Each side of a robot's top carries a glowing streak that shows its state from across a ward. An LED strip shines out through a slot in the sloping white flank; this part covers the slot and gives the streak its shape.

On the flank's face, y along the robot and v up the slope from its foot, in mm:
- The slot runs from y -105 to 165, and from v 5 to 9.
- The face is flat from y -130. Its far end rounds off at y 189 at the foot and at y 178 at v 22.
- There is a crease at v 0.

The left flank is the right one's mirror image, and one part number should serve both. Nothing may show from outside but the part itself, and water must not enter by the slot. Cleaners wipe over it. Two a robot, so 2,000 a year.

A flat piece with no front or back can be turned over for the other flank, so one part number is enough. I laser-cut it from 2 mm blue acrylic, which passes the light and gives its own colour, and bond it all round the slot. There are no holes, so no screws show and no water gets in through the piece itself.

The streak is 302 mm long, from y -120 to 182, so it laps the slot by at least 15 mm at each end. It starts as a 10 mm band and widens to about 20 mm at the far end, where its corners follow the flat face before this rounds off.

Sealing sets the width of the narrow end. A 5 mm band there would leave only about 0.6 mm for adhesive above and below the slot, and care alone couldn't make it safe: nothing locates the part, and if it were set by hand 0.5 mm too high or too low, about 0.1 mm of bond would be left on one side. That can't be relied on to keep water out. So the narrow end runs from v 2 to v 12, with the lower edge at v 2 all along. That leaves at least 3 mm for adhesive above and below the slot, and still 2.5 mm if the piece is set 0.5 mm off. The lower edge stays at least 2 mm above the crease, so the piece lies flat.

CAD program (FreeCAD, mm):

```python
"""Light guide. The blue streak on each flank of the robot's top.

Drawn as it lies on the right flank: x here is y along the robot, y here is v up the slope, and z = 0 is the flank's face.
"""

import math
import FreeCAD as App
import Part
from FreeCAD import Vector

STREAK_FROM_Y = -120
STREAK_TO_Y = 182
STREAK_THICK = 2


def outline(corners):
    """A polygon; each corner brings a radius of its own as a third number."""
    points = [Vector(x, y, 0) for x, y, r in corners]
    arcs = []
    for k, p in enumerate(points):
        r = corners[k][2]
        a = (points[k - 1] - p).normalize()
        b = (points[(k + 1) % len(points)] - p).normalize()
        half = a.getAngle(b) / 2
        setback = r / math.tan(half)
        middle = p + (a + b).normalize() * (r / math.sin(half) - r)
        arcs.append((p + a * setback, middle, p + b * setback))
    edges = []
    for arc, following in zip(arcs, arcs[1:] + arcs[:1]):
        edges.append(Part.Arc(*arc).toShape())
        edges.append(Part.LineSegment(arc[2], following[0]).toShape())
    return Part.Face(Part.Wire(edges))


guide = outline([(STREAK_FROM_Y, 2, 1), (STREAK_TO_Y, 2, 4), (STREAK_TO_Y - 6, 22, 6), (STREAK_TO_Y - 30, 22, 8), (STREAK_TO_Y - 44, 13, 20), (STREAK_FROM_Y, 12, 1)]).extrude(Vector(0, 0, STREAK_THICK))  # 3 mm for adhesive above and below the slot

result = guide
Part.show(result)
```
